- Job: the outboard half of the cover over a powered ankle joint on a walking aid. It keeps fingers off a running belt.
- Datum: joint axis; x forward, y toward the knee, z outboard from the seam with the cover's other half.
- It must enclose a 107 mm round flange on the axis, a motor of 44.5 mm radius at (-14, 90), and a clamp foot that ends at (46, 173).
- The tallest part under it, a screw head on the axis, reaches z = 33.
- It is held on a metal plate whose outer face is at z = 18. Screws come from the inboard side at (-40, 50), (36, 48) and (23, 116). A frame 6 mm deep, bonded inside the rim, takes the screws of the cover's other half.
- A socket plate leaves through the seam at x = -70, y 11 to 55, up to z = 5. A rod clamp leaves at x = 70, from y = 156 on.
- Knocks from door frames; wiped with disinfectant.
- 60 a year.

At 60 a year an injection mould doesn't pay, so the shell is vacuum formed from ABS sheet, routed and painted. It is a plain tub, 40 mm deep with a 2 mm wall, so its inside lies at z = 38, 5 mm over the screw head. The knocks call for this gap, as the screw turns with the belt's pulley: taken as a flat ABS disc of 42 mm radius, held all round, the crown bends 1 mm under some 50 N, and in a tub 36 mm deep that would be enough to rub on the screw. The 5 mm gap takes some 250 N by the same sum, and more as the crown stretches. The sides have 1.5 degrees of draft to leave the mould. The rim measures about 164 by 247 mm and flows round flange, motor and clamp foot.

Forming can't make screw bosses. Separate feet are bonded under the crown instead, and take the screws from inboard, so the outside stays free of holes and wipes clean. A formed wall varies in thickness, so three round seats, 11 mm across, are cut 0.5 mm into its inner face. They set the feet's height and leave 1.5 mm of wall. From the metal plate to these seats the feet must measure 20.5 mm, 4 mm more than those of the hip and knee covers; this is asked of the feet's designer.

The rim is routed out where socket plate and rod clamp pass, with 0.3 mm round the plate.

The part in CadQuery (millimetres):

```python
"""Right ankle outer shell. Here z = 0 lies 68 mm inboard of the seam, so the rim is at z = 68."""

import math
import cadquery as cq

FOOT_LENGTH = 61
SHELL_POSTS = {(-40, 50): 18, (36, 48): -80, (23, 116): -142}  # outer shell to chassis, and which way each foot points
SOCKET_U = -70.5
SOCKET_VS = (22, 44)
SOCKET_Z = 56
SEAM_Z = 68
SHELL_WALL = 2
DRAFT = 1.5
NOTCH_R = 5.2
FRAME_T = 6
LAND_T = 1.5
COVER_FOOT_L = 16
FOOT_SEAT_D = 11
RIM = ((-3, 3, 66), (74, 2, 20), (68, 152, 22), (30, 164, 20), (-30, 118, 40))
OUTER = (((0, 0, 59), (28, 14, 32), (38, 150, 20), (28, 161, 18), (-27, 114, 41)), ((0, 0, 42), (16, 14, 26), (22, 122, 14), (10, 130, 14), (-18, 100, 30)))
OUTER_LEVELS = ((68, 0), (75, 0), (80, 0.05), (82, 0.3), (83, 0.8), (86, 0.95), (93, 1), (103, 1.2), (107.6, 1.6), (108, 2))  # the crown clears the turning screw on the axis by 5
COVER_FOOT = 112
ROD_U = 70
ROD_Z = 54
CLAMP_D = 28
EAR_Z = 28
LOFT_STEPS = 24
Z = cq.Vector(0, 0, 1)
TAPER = math.tan(math.radians(DRAFT))


def polar(r, degrees):
    """The point at radius r, so many degrees from +y toward +x."""
    return r * math.sin(math.radians(degrees)), r * math.cos(math.radians(degrees))


def contour(circles, z, count=20):
    """So many points at height z on the line that encloses the circles."""
    fine = []
    for k in range(181):
        nx, ny = math.sin(k * math.tau / 180), -math.cos(k * math.tau / 180)
        x, y, r = max(circles, key=lambda c: c[0] * nx + c[1] * ny + c[2])
        fine.append(cq.Vector(x + r * nx, y + r * ny, z))
    run = [0]
    for a, b in zip(fine, fine[1:]):
        run.append(run[-1] + ((b - a).Length + 1))  # closer together in the corners
    points = []
    for k in range(count):
        s = run[-1] * k / count
        i = max(j for j, start in enumerate(run) if start <= s)
        points.append(fine[i] + (fine[i + 1] - fine[i]) * ((s - run[i]) / (run[i + 1] - run[i])))
    return points


def spans(points):
    """A smooth closed line through the points, as the four poles of each span."""
    steps = [b - a for a, b in zip(points, [*points[1:], points[0]])]
    handles = [
        (a * (1 / a.Length**2) + b * (1 / b.Length**2)).normalized() * (2 / 3 / (1 / a.Length + 1 / b.Length))
        for a, b in zip([steps[-1], *steps], steps)
    ]
    return [(points[k - 1], points[k - 1] + handles[k - 1], points[k] - handles[k], points[k]) for k in range(len(points))]


def blend(rows, shares):
    """The row of spans that takes its share of each of the rows."""
    return [
        [sum((p * share for p, share in zip(poles, shares)), cq.Vector()) for poles in zip(*column)]
        for column in zip(*rows)
    ]


def outline(row):
    return cq.Wire.assembleEdges([cq.Edge.makeBezier(list(span)) for span in row])


def band(rows):
    """The faces that run from the first row to the last, drawn toward the two between."""
    sections = []
    for step in range(LOFT_STEPS + 1):
        t = step / LOFT_STEPS
        shares = (1 - t) ** 3, 3 * t * (1 - t) ** 2, 3 * t**2 * (1 - t), t**3
        sections.append(outline(blend(rows, shares)))
    return [face for face in cq.Solid.makeLoft(sections).Faces() if face.geomType() != "PLANE"]


def skin(contours):
    """A flowing solid from the first contour to the last, which those between draw toward them."""
    rows = [spans(points) for points in contours]
    joints = [rows[0], *(blend(pair, (0.5, 0.5)) for pair in zip(rows[2:-2:2], rows[3:-1:2])), rows[-1]]
    faces = [cq.Face.makeFromWires(outline(row)) for row in (rows[0], rows[-1])]
    for k in range(len(joints) - 1):
        faces += band((joints[k], rows[2 * k + 1], rows[2 * k + 2], joints[k + 1]))
    return cq.Workplane(obj=cq.Solid.makeSolid(cq.Shell.makeShell(faces)))


def tangents(points):
    return [(span[3] - span[2]).normalized() for span in spans(points)]


def drawn_in(points, distance):
    return [p + Z.cross(way) * distance for p, way in zip(points, tangents(points))]


def under_skin(contours):
    """The contours of the skin that lies one wall further in."""
    rows = []
    for before, points, after in zip(contours, contours[1:], contours[2:]):
        normals = [[step.cross(way).normalized() for step in (p - a, b - p)] for a, p, b, way in zip(before, points, after, tangents(points))]
        rows.append([p + (m + n) * (SHELL_WALL / (1 + m.dot(n))) for p, (m, n) in zip(points, normals)])
    return [drawn_in(contours[0], SHELL_WALL), *rows, [p - Z * SHELL_WALL for p in contours[-1]]]


def cover_contours():
    outlines = (RIM, *OUTER)
    contours = []
    for z, share in OUTER_LEVELS:
        k = min(int(share), 1)
        circles = [[p + (q - p) * (share - k) for p, q in zip(a, b)] for a, b in zip(outlines[k], outlines[k + 1])]
        inset = min(abs(z - SEAM_Z), 20) * TAPER
        contours.append(contour([(x, y, r - inset) for x, y, r in circles], z))
    return contours


FOOT_SEATS = [tuple(a + b for a, b in zip(at, polar(COVER_FOOT_L, turn))) for at, turn in SHELL_POSTS.items()]
FOOT_SEAT_Z = OUTER_LEVELS[-1][0] - LAND_T
SOCKET_TAB = (SOCKET_VS[0] - 11, SOCKET_VS[1] + 11), (SOCKET_Z - 10, SEAM_Z + FRAME_T - 1)


def notch(xs, ys, zs):
    return (
        cq.Workplane("XY", origin=(xs[0], ys[0], zs[0]))
        .box(xs[1] - xs[0], ys[1] - ys[0], zs[1] - zs[0], centered=False)
        .edges("|Z")
        .fillet(NOTCH_R)
    )


def cover_notches():
    """What is routed out of the rim: for the socket plate, then for the sleeve."""
    (y0, y1), (z0, z1) = SOCKET_TAB
    end, half = COVER_FOOT + FOOT_LENGTH, CLAMP_D / 2 + 1.5
    sockets = notch((SOCKET_U - 8, SOCKET_U + 12), (y0 - 0.3, y1 + 0.3), (z0 - 0.3, z1 + 0.3))
    sleeve = notch((ROD_U - half, 104), (end - 3, end + 60), (EAR_Z - 4, 73))
    ring = notch((ROD_U - half, ROD_U + half), (end - 17, end + 12), (ROD_Z - half, ROD_Z + half))
    return sockets, sleeve.union(ring)


def outer_shell():
    contours = cover_contours()
    shell = skin(contours).cut(skin(under_skin(contours)), clean=False)
    for tool in cover_notches():
        shell = shell.cut(tool, clean=False)
    seats = cq.Workplane("XY", origin=(0, 0, FOOT_SEAT_Z)).pushPoints(FOOT_SEATS).circle(FOOT_SEAT_D / 2).extrude(-5)
    return shell.cut(seats, clean=False)


result = outer_shell()
```
